On a drone's nose leg, this part hangs from the steering pin and carries a trailing fork that springs upward. The origin is where the pin's axis meets the part's top face; x aft, z up, in mm.

- The steering pin is 10 in diameter and held by a 3 mm cross dowel at z -7.
- The fork turns on a 6 mm pin at x -43, z -34. Its ears are 18.1 apart.
- The fork's flat bridge lies 7 below that pivot. This part must stop it at 0°, hanging, and at 20° up.
- A 20 mm spring on the steering axis pushes up against this part at z -14.
- The steering pin passes right through this part to z -20. A rubber buffer, 12 in diameter and 20 long, is screwed to its end inside the spring and takes the second half of the stroke.
- Worst landing, at the upper stop: 600 N up and 300 N aft on the axle, then 68 behind and 44 below the pivot.
- 30 a year.

The upper stop is the hard case. Wheel loads turn the fork with 600 × 68 + 300 × 44 = 54 N·m, and the stop is only 7 to 10 mm from the pivot. Even after spring and buffer take their share, about 5 kN lands on it. That calls for 7075-T6, milled from solid.

The part is 18 mm wide, to fit between the ears. A goose neck 14 mm thick curves forward and down from the steering pin to the pivot, which leaves room for the spring behind it. At the neck the wheel loads make about 57 N·m. On a straight 14 × 18 mm section that would be about 97 MPa. The tight curve, with radii of 14 mm inside and 28 mm outside, raises it to about 125 MPa on the inside, a quarter of the alloy's yield strength.

Two faces at the foot end the travel. A flat toe rests on the bridge when the wheel hangs. A heel, cut at 20°, flares aft to get as much lever as the ears allow. Its root is blended with an 8 mm radius. Outline and cross holes come from one side, in one setting, so pivot and stops agree.

The part in CadQuery (millimetres):

```python
"""Knuckle. The fork's bridge lies on its toe when the wheel hangs, and reaches its heel at 20 degrees up."""

import math
import cadquery as cq

sin = lambda degrees: math.sin(math.radians(degrees))
cos = lambda degrees: math.cos(math.radians(degrees))
PIVOT = (-43, -34)
KNUCKLE_W = 18
KNUCKLE_H = 14
KNUCKLE_END = 11
BRIDGE = -41
PIVOT_D = 6
LEG_D = 10
DOWEL_D = 3
TIGHT = 0.02
LEG_TRAVEL = 20
HEEL, HEEL_R = (9, 12), 8  # the ends of the knuckle's stop face, aft of the pivot and between the fork's ears; its blend into the neck


def edge_at(x, z):
    """Selects the edge across the knuckle at this corner of its side view."""
    return cq.selectors.NearestToPointSelector((x, 0, z))


front, back, neck = PIVOT[0] - 7, PIVOT[0] + 7, -22
heel = [(PIVOT[0] + x, PIVOT[1] + (x * sin(LEG_TRAVEL) + BRIDGE - PIVOT[1]) / cos(LEG_TRAVEL)) for x in HEEL]
flare = (back, heel[1][1] + heel[1][0] - back)
side = [
    (KNUCKLE_END, 0),
    (front, 0),
    (front, BRIDGE),
    (PIVOT[0] - 2, BRIDGE),
    *heel,
    flare,
    (back, -KNUCKLE_H),
    (KNUCKLE_END, -KNUCKLE_H),
]

piece = (
    cq.Workplane("XZ", origin=(0, KNUCKLE_W / 2, 0))
    .polyline(side)
    .close()
    .extrude(KNUCKLE_W)
    .edges(edge_at(front, 0))
    .fillet(neck - front)
    .edges(edge_at(back, -KNUCKLE_H))
    .fillet(neck - back)
    .edges(edge_at(*flare))
    .fillet(HEEL_R)
    .edges("|Y and >X")
    .fillet(2)
    .pushPoints([PIVOT])
    .circle(PIVOT_D / 2)
    .cutBlind(KNUCKLE_W)
    .pushPoints([(0, -KNUCKLE_H / 2)])
    .circle((DOWEL_D - TIGHT) / 2)
    .cutBlind(KNUCKLE_W)
)
leg = cq.Workplane("XY", origin=(0, 0, -KNUCKLE_H - 1)).circle(LEG_D / 2).extrude(KNUCKLE_H + 2)

result = piece.cut(leg)
```
